This part joins a ball nut to the carriage it drives. Datum in mm: the nut flange's seat x 0, screw axis y 0, z 0.
- Nut: body 28 in diameter, reaching x 32; flange on the −x side, 11 thick, four M5 × 20 screws on a 39 circle, 30° from horizontal.
- The screw centres the nut before its flange is tightened, so offset is taken out but tilt is not.
- Carriage: flat seat at z 25 in a recess 49 wide; M5 threads at x 17.5 and 27, y ±18, reached from below; 4 mm dowels at x 6, y ±18, projecting 6.
- Fixed floor at z −25.5; fixed parts beyond x 34.
- Thrust 468 N; an end stop can give up to 7 kN, estimated, along x.
- Quantity: 1,500 a year.

Tilt is the fault that assembly cannot remove, so the flange's seat comes first. It is faced and drilled, then the top and the dowel holes are cut square to it, and the seat is held to ±0.02 mm from them.

The blank is a slice of cored 6063-T6 extrusion, so most of the bore is already there. It is sawn 0.5 mm over length for facing the seat, and finishes at 32 mm, as long as the nut's body. The bore is finished to 28.5 mm, which lets the nut find its centre on the screw.

At 48 mm the width leaves 0.5 mm each side in the recess. The bottom lies 17.5 mm under the axis: 3.25 mm of wall under the bore, and room for 5 mm screw heads with 3 mm left above the floor. Four M5 screws run up through the full height. Their holes begin 14.75 mm from the seat, behind the flange's blind threads, whose core holes end at 12.1 mm. Two dowel holes carry the end blow with them.

CAD program (CadQuery, mm):

```python
"""Nut bracket. x = 0 is the flange's seat; the screw's axis lies at z = 37, so each z here is the brief's plus 37."""

import math
import cadquery as cq


def four(a, b):
    return [(i * a, j * b) for i in (-1, 1) for j in (-1, 1)]


def bolt_circle(pcd, angle):
    return four(pcd / 2 * math.cos(math.radians(angle)), pcd / 2 * math.sin(math.radians(angle)))


SIDES = (-1, 1)
PITCH = {2.5: 0.45, 3: 0.5, 4: 0.7, 5: 0.8, 6: 1, 12: 1}
TAP_DRILL = {3: 2.5, 4: 3.3, 5: 4.2, 6: 5, 12: 11}
CLEAR = {2.5: 2.7, 3: 3.4, 4: 4.5, 5: 5.5, 6: 6.6}
RUN_OUT = 2  # pitches of core hole under a blind thread
MOUTH, LEAD_IN = 0.3, 0.5  # chamfers on small holes and on seats
DOWEL_D = 4
DOWEL_SLIP = 4.02
AXIS_Z = 37
STOCK = 0.5
TUNNEL_Z = 62
NUT_D = 28
NUT_BODY_L = 32
NUT_PCD = 39
NUT_SCREWS, NUT_THREAD = bolt_circle(NUT_PCD, 30), 10.5
NUT_SEAT_D = NUT_D + 0.5  # loose, so that the screw centres the nut before its flange is tightened
BRACKET_W = 48
BRACKET_Z = 19.5
BRACKET_SCREWS = [(x, s * 18) for x in (17.5, 27) for s in SIDES]  # from the flange's seat
BRACKET_DOWELS, BRACKET_DOWEL_DEPTH = [(6, s * 18) for s in SIDES], 7
ON_AXIS = [(0, 0)]

SEAT = cq.Workplane(cq.Plane(origin=(0, 0, AXIS_Z), xDir=(0, 1, 0), normal=(-1, 0, 0)))
TOP = cq.Workplane("XY", origin=(0, 0, TUNNEL_Z))

bracket = (
    cq.Workplane("XY", origin=(0, 0, BRACKET_Z))
    .box(NUT_BODY_L, BRACKET_W, TUNNEL_Z + STOCK - BRACKET_Z, centered=(False, True, False))
    .edges("|X").edges("<Z").fillet(0.5)
    .edges("|X").edges(">Z").fillet(1)
    .copyWorkplane(TOP)
    .split(keepBottom=True)
)

bracket = (
    bracket.copyWorkplane(SEAT)
    .pushPoints(ON_AXIS)
    .cskHole(NUT_SEAT_D, NUT_SEAT_D + 2 * LEAD_IN, 90)
    .pushPoints(NUT_SCREWS)
    .cskHole(5, 5 + 2 * MOUTH, 90, NUT_THREAD)
    .pushPoints(NUT_SCREWS)
    .hole(TAP_DRILL[5], NUT_THREAD + RUN_OUT * PITCH[5])
)

bracket = (
    bracket.copyWorkplane(TOP)
    .pushPoints(BRACKET_SCREWS)
    .cskHole(CLEAR[5], CLEAR[5] + 2 * MOUTH, 90)
    .pushPoints(BRACKET_DOWELS)
    .cskHole(DOWEL_SLIP, DOWEL_SLIP + 2 * MOUTH, 90, BRACKET_DOWEL_DEPTH)
    .pushPoints(BRACKET_DOWELS)
    .hole(DOWEL_D - 0.2, BRACKET_DOWEL_DEPTH + 1)
)

result = bracket
```
